The weapon motor of a combat robot hangs outside a flat upright and drives a belt inside it. This part holds the motor and lets the belt be tensioned. One a year.

Datum: the motor's axis at mid-travel, x forward, z up, in mm.

- The upright is the robot's right one, and its outer face is the mounting plane. It has an M4 bolt at (39.5, 27.9) and M5 bolts at (−13.0, 20.9) and (29.5, −13.1).
- The upright's opening is 20 mm across at the axis and continues as a 15 mm slot above.
- Motor: 35 mm across, 5 mm shaft, M3 threads 6 mm deep at (±12.5, 0) and (0, ±9.5).
- The belt runs forward and up at 33° and pulls with 160 N. It needs 3 mm of travel.
- A partition stands at x −21.0.
- Nothing may project into the upright's face.

The plate slides on the upright, so it is flat: 3 mm 6061, laser-cut and then countersunk. A 38 mm pad backs the motor, and three arms run from it to the bolts.

Each bolt hole is a slot with 3 mm between its end centres, turned to 33°. The motor therefore moves straight along the belt, 1.5 mm either way.

Three of the motor's four screw heads reach past the edge of the upright's opening, so raised heads would jam between the plates. They are countersunk from that side. The sinks are 1.7 mm deep, which leaves 1.3 mm of plate under them. The shaft passes through an 8 mm hole.

Two arms are 17 mm wide. The rear one is 12.5 mm, because at 17 mm it would reach x −21.5 and foul the partition. At 13.5 mm it would still just reach the partition at the tight end of the travel, with nothing left for tolerances. The 12.5 mm arm leaves 0.5 mm to the partition there, and 2 mm of metal at each end of the slot.

The model, in FreeCAD:

```python
"""Motor plate. Slides along the belt to tension it.

Drawn flat about the motor's axis: x forward, y up. z = 0 lies on the upright, and z runs outward.
DISC_X, DISC_Z, MOTOR_BOLT and BRACES are measured from the robot's own origin.
"""

import math
import FreeCAD as App
import Part
from FreeCAD import Vector

M3 = 3
M3_CLEAR, M4_CLEAR, M5_CLEAR = 3.4, 4.5, 5.5
PLATE = 3
PITCH = 5
DISC_TEETH, WEAPON_BELT_TEETH = 26, 60
HTD = {"width": 9, "back": 1.17, "land": 0.57, "tooth": [(0.58, 1.94), (1.07, 1.61), (1.44, 0.97), (1.8, 0)]}
DISC_X, DISC_Z = 235, 83
MOTOR_HOLES = ((12.5, 0), (-12.5, 0), (0, 9.5), (0, -9.5))  # 35 mm outrunner face, 25 by 19
MOTOR_SLOPE = 33
MOTOR_PAD = 38
MOTOR_PLATE_BORE = 8
MOTOR_BOLT, BRACES, LOBE, REAR_LOBE, TENSION = (193, 58), ((140.5, 51), (183, 17)), 17, 12.5, 3  # the rear arm clears the partition at the tight end
PINION_DRUM = 20.5  # smooth: with 80 N in each strand the belt drives, and slips at about 0.8 N m when a hit stops the disc
COUNTERSUNK_HEAD = 2.24


def polar(radius, angle, centre=(0, 0)):
    return centre[0] + radius * math.cos(math.radians(angle)), centre[1] + radius * math.sin(math.radians(angle))


def pitch_r(teeth):
    return teeth * PITCH / (2 * math.pi)


def centres(driver, driven, length):
    """The distance between two pulleys that a belt of that length spans."""
    r1, r2, span = pitch_r(driver), pitch_r(driven), length / 3
    for _ in range(20):
        lean = math.asin((r1 - r2) / span)
        span = (length - r1 * (math.pi + 2 * lean) - r2 * (math.pi - 2 * lean)) / (2 * math.cos(lean))
    return span


def slot(start, end, width):
    """A round-ended bar through the plate's thickness, with its end arcs centred on start and end."""
    a, b = Vector(start[0], start[1], 0), Vector(end[0], end[1], 0)
    along = (b - a).normalize() * (width / 2)
    side = Vector(-along.y, along.x, 0)
    outline = Part.Wire([
        Part.LineSegment(a - side, b - side).toShape(),
        Part.Arc(b - side, b + along, b + side).toShape(),
        Part.LineSegment(b + side, a + side).toShape(),
        Part.Arc(a + side, a - along, a - side).toShape(),
    ])
    return Part.Face(outline).extrude(Vector(0, 0, PLATE))


DISC_AT = (DISC_X, DISC_Z)
MOTOR_TEETH = (PINION_DRUM / 2 + HTD["tooth"][0][1] + HTD["land"]) / pitch_r(1)  # what the smooth drum counts as: the belt rides on the tips of its teeth
MOTOR_AT = polar(centres(DISC_TEETH, MOTOR_TEETH, WEAPON_BELT_TEETH * PITCH), 180 + MOTOR_SLOPE, DISC_AT)

bolts = [(x - MOTOR_AT[0], z - MOTOR_AT[1]) for x, z in (MOTOR_BOLT, *BRACES)]
plate = Part.makeCylinder(MOTOR_PAD / 2, PLATE)
plate = plate.multiFuse([slot((0, 0), bolt, lobe) for bolt, lobe in zip(bolts, (LOBE, REAR_LOBE, LOBE))])
plate = plate.removeSplitter()
plate = plate.cut(Part.makeCylinder(MOTOR_PLATE_BORE / 2, PLATE))
for bolt, clear in zip(bolts, (M4_CLEAR, M5_CLEAR, M5_CLEAR)):
    plate = plate.cut(slot(polar(-TENSION / 2, MOTOR_SLOPE, bolt), polar(TENSION / 2, MOTOR_SLOPE, bolt), clear))

head = COUNTERSUNK_HEAD * M3 / 2
for x, y in MOTOR_HOLES:
    plate = plate.cut(Part.makeCylinder(M3_CLEAR / 2, PLATE, Vector(x, y, 0)))
    plate = plate.cut(Part.makeCone(head, M3_CLEAR / 2, head - M3_CLEAR / 2, Vector(x, y, 0)))

result = plate
Part.show(result)
```
